Behind the payload bay of a small survey aircraft, one frame keeps the thin fuselage shell in shape and carries the ends of two equipment decks. Measured from the shell's seam plane and centre line, the inside is about 171 mm wide, 54 mm high above the seam and 101 mm deep below it. A lap strip 12 mm wide and 1.2 mm thick runs along each side at the seam. The forward deck is 3 mm thick, its top 14 mm below the seam, and ends in two 40 mm tabs centred 40 mm either side; the aft deck, also 3 mm, has its top 22 mm below and one 40 mm tab in the middle. Signal leads pass aft above the decks. The yearly need is 150.

This is a flat ring with a crossbar, so I laser-cut it from 3 mm plywood. The outline follows the shell's inside for a bond all round, with a 13 mm notch on each side that lets the lap strips run through.

The crossbar is 29 mm high and holds three slots of 40.2 x 3.2 mm, two for the forward deck and one for the aft deck. The two levels differ by 8 mm, so about 5 mm of wood stays between the slots' heights.

Above the bar, an opening of 128 x 48 mm lets the leads through. Below it, one of 116 x 54 mm saves mass. Both have rounded corners, of 12 and 16 mm, because a sharp corner would start a crack in the plywood. About 12 mm of rim is left at top and bottom, which keeps the shell round.

CAD program (CadQuery, mm):

```python
"""Rear frame, lying flat: x = 0 is the centre line, y = 0 the seam plane with y upward, and z runs forward through the thickness."""

import math
import cadquery as cq

BOND = 0.17  # epoxy line between a skin and what it is bonded to
PLY = 3
HULL_WALL = 1.3
HULL_ROWS = [  # y, half width, back and belly from the seam, their fullness, and how far their sides lean in
    (0, 30, 30, 30, 2, 2, 1, 1), (27, 49, 43, 52, 2.2, 2.3, 2, 3), (62, 67, 55, 72, 2.8, 3.1, 4, 6),
    (112, 82, 65, 84, 3.5, 4.4, 5, 11), (182, 90, 71, 89, 4.4, 5.8, 5, 15), (262, 92, 73, 92, 5.2, 6.5, 5, 16),
    (352, 92, 70, 97, 6.5, 7, 6, 16), (442, 92, 64, 102, 8.5, 7, 8, 16), (517, 89, 58, 104, 10, 7, 11, 15),
    (567, 84, 53, 100, 10, 6.8, 12, 15), (652, 72, 47, 76, 10, 6.3, 13, 14), (752, 56, 41, 58, 10, 5.5, 13, 12),
    (886, 35, 31, 41, 8, 4.5, 14, 9), (945, 26, 25, 33, 5, 3.5, 10, 7), (1015, 17, 17, 24, 3, 2.6, 4, 4), (1090, 4, 5, 7, 2, 2, 1, 1)]
LINING = HULL_WALL + BOND  # what is bonded inside the fuselage starts this far under the paint
SEAM_STRIP = (12, 1.2)
REAR_Y = 538
DECK_Z = -14
REAR_DECK_Z = -22
TAB = 40
SIDES = (1, -1)


def faired(rows, at):
    """The row at a station, on curves that pass through the given rows and never overshoot them."""
    rates = [[(v - u) / (b[0] - a[0]) for u, v in zip(a, b)] for a, b in zip(rows, rows[1:])]
    slopes = [rates[0], *([2 * p * q / (p + q) if p * q > 0 else 0 for p, q in zip(a, b)] for a, b in zip(rates, rates[1:])), rates[-1]]
    k = min(max(sum(r[0] <= at for r in rows) - 1, 0), len(rows) - 2)
    h = rows[k + 1][0] - rows[k][0]
    t = (at - rows[k][0]) / h
    return [(1 + 2 * t) * (1 - t) ** 2 * a + t * (1 - t) ** 2 * h * p + t * t * (3 - 2 * t) * b + t * t * (t - 1) * h * q
            for a, b, p, q in zip(rows[k], rows[k + 1], slopes[k], slopes[k + 1])][1:]


def steps(first, last, count):
    return [first + (last - first) * k / count for k in range(count + 1)]


def hull_point(y, angle, side, wall=0.0, rows=HULL_ROWS):
    """A point of the back (side 1) or belly (-1), wall inside the skin; angle runs from the left seam to the right."""
    def skin(y, angle):
        half, top, bottom, n_top, n_bottom, lean_top, lean_bottom = faired(rows, y)
        high, n, lean = (top, n_top, lean_top) if side > 0 else (-bottom, n_bottom, lean_bottom)
        c, s = math.cos(angle), math.sin(angle)
        reach = (abs(c) ** n + max(s, 0) ** n) ** (-1 / n)
        return cq.Vector((half - lean * reach * s) * reach * c, y, high * reach * s)
    along, round_ = skin(y + 1, angle) - skin(y - 1, angle), skin(y, angle + 0.002) - skin(y, angle - 0.002)
    inward = round_.cross(along).normalized() * side
    return skin(y, angle) + cq.Vector(inward.x, 0, inward.z) * (wall / (1 - inward.y ** 2))


def frame_blank(y, wall=LINING, count=28):
    """The fuselage's inside, flat, for a frame that stands from y to y + PLY."""
    tight = min((y, y + PLY), key=lambda v: sum(faired(HULL_ROWS, v)[:3]))
    back, belly = ([(p.x, p.z) for p in (hull_point(tight, a, side, wall) for a in steps(0, math.pi, count))] for side in SIDES)
    left = (min(back[0][0], belly[0][0]), 0)
    right = (-left[0], 0)
    parameters = list(range(count + 1))
    return (
        cq.Workplane("XY")
        .spline([left, *back[1:-1], right], parameters=parameters)
        .spline([right, *belly[-2:0:-1], left], parameters=parameters)
        .close()
        .extrude(PLY)
    )


def window(width, height, corner, y):
    return (
        cq.Workplane("XY")
        .rect(width, height)
        .extrude(PLY)
        .edges("|Z")
        .fillet(corner)
        .translate((0, y, 0))
    )


# notches for the seam strips
notches = (
    cq.Workplane("XY")
    .rect(200, SEAM_STRIP[0] + 1)
    .extrude(PLY)
    .cut(frame_blank(REAR_Y, LINING + SEAM_STRIP[1] + BOND))
)

deck_slots = (
    cq.Workplane("XY")
    .pushPoints([(-TAB, DECK_Z - PLY / 2), (TAB, DECK_Z - PLY / 2), (0, REAR_DECK_Z - PLY / 2)])
    .rect(TAB + 0.2, PLY + 0.2)
    .extrude(PLY)
)

frame = (
    frame_blank(REAR_Y)
    .cut(notches)
    .cut(window(128, 48, 12, 18))
    .cut(window(116, 54, 16, -62))
    .cut(deck_slots)
)

result = frame
```
